When the contactor pulls in, its plunger strikes the magnet, and the blow should not reach the cover hard. We want a soft piece between the two, which also keeps the magnet pressed on its seats with about 40 N.

Measured from the magnet's flat front, 16 mm wide, the inside of the cover lies 2.1 mm away at the middle, and 0.1 mm less at 7 mm up and down. A rivet head, 8 mm across and 0.7 mm high, stands on the magnet's axis. Two ribs in the cover run across, 15.5 mm apart, and end 0.4 mm from the magnet, where they stop it.

The blow is at most 85 N × 2.8 mm = 0.24 J. Surrounding air is at -25 to 55 °C, and the magnet is warmed by its coil, whose copper can reach 145 °C. The yearly number is 300,000.

A flat rubber ring keeps the magnet pressed on its seats and softens the blow, but it can't keep the hardest blows off the cover. It is 2.5 mm thick in a 2.1 mm gap, so it is always squeezed by 0.4 / 2.5 = 16%. At about 40 Shore A that gives an estimated 40 N, still to be tested. The squeeze also takes up small differences in the stack of parts.

The 8 mm hole fits round the rivet head, which centres the ring, and the 2.5 mm thickness keeps the cover off the head. The outside is 14 mm, within the magnet's 16 mm. Squeezed rubber keeps its volume. If all of it moved outward, the ring would grow to about 14.9 mm, still inside the 15.5 mm between the ribs. A hard blow can press it 0.4 mm further before the ribs take over. The force then rises from 40 N to about 100 N, so the ring takes up about 70 N × 0.4 mm = 0.03 J, an eighth of the greatest blow. Some of the rest is lost where the plunger meets the heavier magnet, but what remains reaches the cover through the ribs. No ring with this push can take the whole blow in a 2.1 mm gap. Before the ring is made, the cover and its ribs must therefore be laid out, and tested, to bear up to 0.24 - 0.03 = 0.21 J at each pull-in.

EPDM stays elastic in the cold and ages slowly in warmth. So near the hot coil the sheet must be a peroxide-cured grade, good for about 150 °C; a plain sulphur-cured one would take a set and lose much of its push. With two flat faces and straight edges, the ring is cut from sheet with a steel-rule die.

The model, in build123d:

```python
"""Buffer."""

from build123d import *

SPIGOT_HEAD = 8
BUFFER_D, BUFFER_T = 14, 2.5  # 40 Shore A, squeezed to 2.1 with about 40 N
MIDDLE = [(0, 0)]
CUT = Mode.SUBTRACT


def planes(places, z0, z1):
    return [Plane((x, y, z0), x_dir=(1, 0, 0), z_dir=(0, 0, z1 - z0)) for x, y in places]


def peg(places, d, z0, z1, mode=Mode.ADD, draft=0):
    """A round boss or hole, d across at z0."""
    with BuildSketch(*planes(places, z0, z1)) as outline:
        Circle(d / 2)
    extrude(outline.sketch, abs(z1 - z0), taper=draft, mode=mode)


outside = BUFFER_D
inside = SPIGOT_HEAD
length = BUFFER_T

with BuildPart() as piece:
    peg(MIDDLE, outside, 0, length)
    if inside:
        peg(MIDDLE, inside, 0, length, CUT)

result = piece.part
```
